We need a backing piece that gives bolts a firm hold in the corners of a freezer cabinet, behind 1.9 mm sheet and buried in foam. There are five places: four floor corners, and the roof beneath the upper door hinge. Datum is the castor's centre, x towards the cabinet's side, y towards its middle.

- Castor: four M6 bolts at x ±24, y ±24.
- Lower hinge: M6 at (17, -67), (-8, -52) and (-33, -67).
- Upper hinge: M6 at (17, -67), (-33, -67) and (-24, 24), entering from the opposite face.

Left corners are mirror images of right ones. The sheet's bends begin at x = 32.8 and y = -78; the foam space is 48 mm deep. A castor carries up to 1,250 N. The upper hinge passes on a torque of 100 N m. 15,000 a year.

Every corner can share one piece if it carries all seven holes and works from both faces. I cut it from 6.35 mm mild steel plate, 75 x 111 mm, and tap the holes M6 right through. Turned over or round, it fits the other floor corners; in the roof the bolts simply enter from the other side.

The thickness gives just over one diameter of thread. Under 100 N m the farthest of the upper hinge's bolts would see 100,000 x 61.6 / 6,941 = 890 N in shear if friction gave way, which is little for M6.

The outline stops at x = 32 and y = -77, short of the bends, so the plate lies flat. The holes keep at least 8 mm from centre to edge. Corners are rounded to 4 mm. Laser cutting suits a flat outline like this; the holes are drilled and tapped in a jig. Zinc plating protects the threads.

CAD program (OpenSCAD, mm):

```openscad
// Corner plate.

$fn = 96;

T_PLATE = 6.35;
CASTOR_X = 318;
CASTOR_Y = 82;
CASTOR_PITCH = 48;
LOWER_HOLES = [[335, 15], [310, 30], [285, 15]];

CORNER_HOLES = concat(
    [for (x = [-1, 1], y = [-1, 1]) [x, y] * CASTOR_PITCH / 2],
    [for (p = LOWER_HOLES) p - [CASTOR_X, CASTOR_Y]]
);

module rounded_rectangle(size, r) {
    offset(r) square([size[0] - 2 * r, size[1] - 2 * r], center = true);
}

module corner_plate() {  // tapped M6 for castor and hinge
    linear_extrude(T_PLATE, center = true)
        difference() {
            translate([-5.5, -21.5]) rounded_rectangle([75, 111], 4);
            for (p = CORNER_HOLES) translate(p) circle(3);
        }
}

corner_plate();
```
